Three servos in a drone's wing and tail sit in bays that open downward. Each bay needs a removable cover flush with the skin, through which the servo's arm reaches out. One of the three bays is a mirror image of the others; one cover for all is wanted, 600 a year.

From the centre of the opening, in mm:

- Opening: 54.4 x 50.4, corner radius 4.
- Screws: 2.2 mm tapping, at x ±23, y ±21.
- Servo arm: 2 thick, 5 wide, in the plane x 17. It swings 20° each way about an axis at y 8, about 7 above the cover's inner face, and its tip is 15.5 from that axis.
- The posts behind the cover leave about 1.4 mm to the outer skin at y 21, and about 2 mm at y -21.
- Load: air pressure of 380 Pa, about 1 N.
- Showers, sun, repeated removal.

With 1 N of load this is a flat plate. I cut it by laser from 1 mm polycarbonate sheet and paint it. It weighs little and bends before it cracks when a screw is overtightened.

On posts of the brief's height it would lie about 0.4 mm below the skin at the screws at y 21, and about 1 mm at those at y -21. I have therefore asked the designer of the bays to make the two posts at y -21 0.6 mm longer. They then leave about 1.4 mm there too, and the cover lies about 0.4 mm deep at all four screws, which leaves room for the paint.

The plate is 53.6 x 49.2 mm with 3.8 mm corners, so it has 0.4 and 0.6 mm to the opening, enough for paint and for prising it out. Four 2.5 mm holes clear the screws.

The arm passes through a slot 4 x 17 mm at x 17, y 8. That gives 1 mm on each side of the arm. At the cover the arm's edge moves about 5.5 mm from the middle at 20°, so 8.5 mm leaves 3 mm at each end; a larger hole would only let in more water.

The holes are plain, without countersinks. The plate can therefore be turned over, and the same part fits the mirrored bay.

CAD program (CadQuery, mm):

```python
"""Servo lid."""

import cadquery as cq

CLEAR = {2.2: 2.5, 2.9: 3.2, 3: 3.4, 4: 4.5, 5: 5.5}  # clearance hole of each screw
ROD_LENGTH = 48
BAY_AT = (-17, -56)
BAY = (54, 50)
LID_SCREWS = (46, 42)
LID_T = 1


slot = (
    cq.Workplane("XY")
    .box(4, 17, LID_T, centered=(True, True, False))
    .edges("|Z")
    .fillet(1)
    .translate((-BAY_AT[0], -ROD_LENGTH - BAY_AT[1], 0))
)

lid = (
    cq.Workplane("XY")
    .box(BAY[0] - 0.4, BAY[1] - 0.8, LID_T, centered=(True, True, False))
    .edges("|Z")
    .fillet(3.8)
    .faces(">Z")
    .workplane(origin=(0, 0, 0))
    .rarray(LID_SCREWS[0], LID_SCREWS[1], 2, 2)
    .hole(CLEAR[2.2])
    .cut(slot)
)

result = lid
```
